A dust-emptying dock sucks through a 600 W mains motor. This part holds the motor against the back wall of the bag chamber and lets its air out. Datum: z along the motor's axis from that wall, in mm.

1. Motor: 101 diameter from z 4.5 to 39.5, then 64 diameter to z 93.5, then a 40 mm square tail to z 96.5, keyed in the rear ring; 1.3 kg, peak torque 0.3 N m.
2. Rubber rings, 62 across and 5 thick when free, lie at both ends. Each must be squeezed by 0.5, and together they push the case away from the wall with up to 400 N. The rear ring is bonded inside this part.
3. The wall has four screw posts for 2.9 mm screws, faces at z 7, on a radius of 60 at 40°, 140°, 220° and 320°.
4. Air leaves at the far end, outside the ring. The motor's 6 mm mains cable comes in there, through one of the outlet holes.
5. The tower's rear wall is at z 114.
6. Mains parts inside: flame-retardant, warm air. One per dock, 50,000 a year.

A deep cup does it all: it locates the motor, squeezes both rings and carries the exhaust. Its inner end lies at z 98, where the rear ring is pressed from 5 to 4.5 mm. The bore is 103.6 mm at the mouth, and with draft still leaves 0.9 mm round the motor's wide part, so the motor touches rubber only.

Flame-retardant polycarbonate suits the heat, and the steady load sets the thickness of the ears. Each of four ears takes 100 N. They are 10 wide, and the screw head starts 2.3 mm from the cup, so at 2.5 thick bending would be 100 × 2.3 / 10.4 = 22 MPa when new, falling as the rubber relaxes. Polycarbonate yields near 60, but under a load that stays on it cracks in time, and should be kept below about 14. So the ears are 4 mm thick, from z 7 to 11, with a 1 mm radius where they meet the cup on the screw heads' side, which is the stretched one: 100 × 2.3 / 26.7 = 9 MPa. Each head is sunk 1.5 mm into its ear, so that a 9.5 mm screw still reaches 7 mm into its post.

The cup's rim starts at z 0.3, clear of the wall. If it met the wall at z 0 just as the ears meet their posts, a rim 0.1 mm too long would make the screws bend the ears. The gap is π × 103.6 × 0.3 = 98 mm², so about a twentieth of the air leaves there, into the same tower.

Twelve 14 mm holes on a radius of 40 give 1,850 mm² of outlet, of which the cable leaves 1,820, and clear the ring by 2 mm. The cup draws straight off its core, with a direct sprue and no slides. The side wall is about 3.2 mm, the end 3.5.

CAD program (CadQuery, mm):

```python
"""Motor case. Drawn where it sits in the dock: the motor's axis runs along x at y -40, z 185, and the chamber's wall, the brief's z 0, is at x 120."""

import math
import cadquery as cq

DRAFT = 0.6
LARGE = dict(clear=3.2, pilot=2.3, depth=9.5, boss=6.2)  # 2.9 x 9.5 thread-forming screw
DOCK_WALL = 3.5
CHAMBER_X = (6.3, 120)
VACUUM_AT, VACUUM_EAR_R, VACUUM_EAR_ANGLES, VACUUM_END = (-40, 185), 60, (40, 140, 220, 320), 221.5
EAR_Z, EAR_ROOT, HEAD_SEAT, RIM_GAP = (7, 11), 1, (6.5, 9.5), 0.3  # heights from the chamber's wall; the root's radius; the seat's diameter and floor


def polar(radius, angle):
    return radius * math.cos(math.radians(angle)), radius * math.sin(math.radians(angle))


def narrowed(radius, length):
    """The radius after a length of draft."""
    return radius - length * math.tan(math.radians(DRAFT))


def turned(points):
    """A profile of (x, radius) points, revolved about the motor's axis."""
    return cq.Workplane("XY", origin=(0, *VACUUM_AT)).polyline(points).close().revolve(360, (0, 0, 0), (1, 0, 0))


def across(x):
    """A workplane across the motor's axis, centred on it."""
    return cq.Workplane("YZ", origin=(x, *VACUUM_AT))


x = CHAMBER_X[1]
low, top = x + EAR_Z[0], x + EAR_Z[1]
rim, floor = x + RIM_GAP, VACUUM_END - DOCK_WALL
vacuum_ears = [polar(VACUUM_EAR_R, a) for a in VACUUM_EAR_ANGLES]

# a long rim would make the screws bend the ears
case = turned([
    (rim, 0),
    (rim, narrowed(55, top - rim)),
    (top, 55),
    (VACUUM_END, narrowed(55, VACUUM_END - top)),
    (VACUUM_END, 0),
])

# The ears are parts of a collar with a radius at its root, which starts 0.03 inside the cup's face so that the two surfaces cross
collar = turned([
    (low, 0),
    (low, 70),
    (top, 70),
    (top, 54.97),
    (top + 3, narrowed(54.97, 3)),
    (top + 3, 0),
]).edges(cq.selectors.RadiusNthSelector(1)).fillet(EAR_ROOT)
for a in VACUUM_EAR_ANGLES:
    ear = (
        across(x)
        .pushPoints([polar(VACUUM_EAR_R / 2, a)])
        .slot2D(VACUUM_EAR_R + 10, 10, a)
        .extrude(top + 2 - x)
    )
    case = case.union(collar.intersect(ear))

cavity = turned([
    (x, 0),
    (x, 51.8),
    (floor, narrowed(51.8, floor - x)),
    (floor, 0),
]).edges(">X").fillet(DOCK_WALL / 2)
case = case.cut(cavity)

case = case.cut(across(x).pushPoints(vacuum_ears).circle(LARGE["clear"] / 2).extrude(10))
case = case.cut(
    across(x + HEAD_SEAT[1]).pushPoints(vacuum_ears).circle(HEAD_SEAT[0] / 2).extrude(top + 1 - x - HEAD_SEAT[1])
)  # sinks the screw heads
case = case.cut(across(floor).polarArray(40, 0, 360, 12).circle(7).extrude(DOCK_WALL))  # exhaust

result = case
```
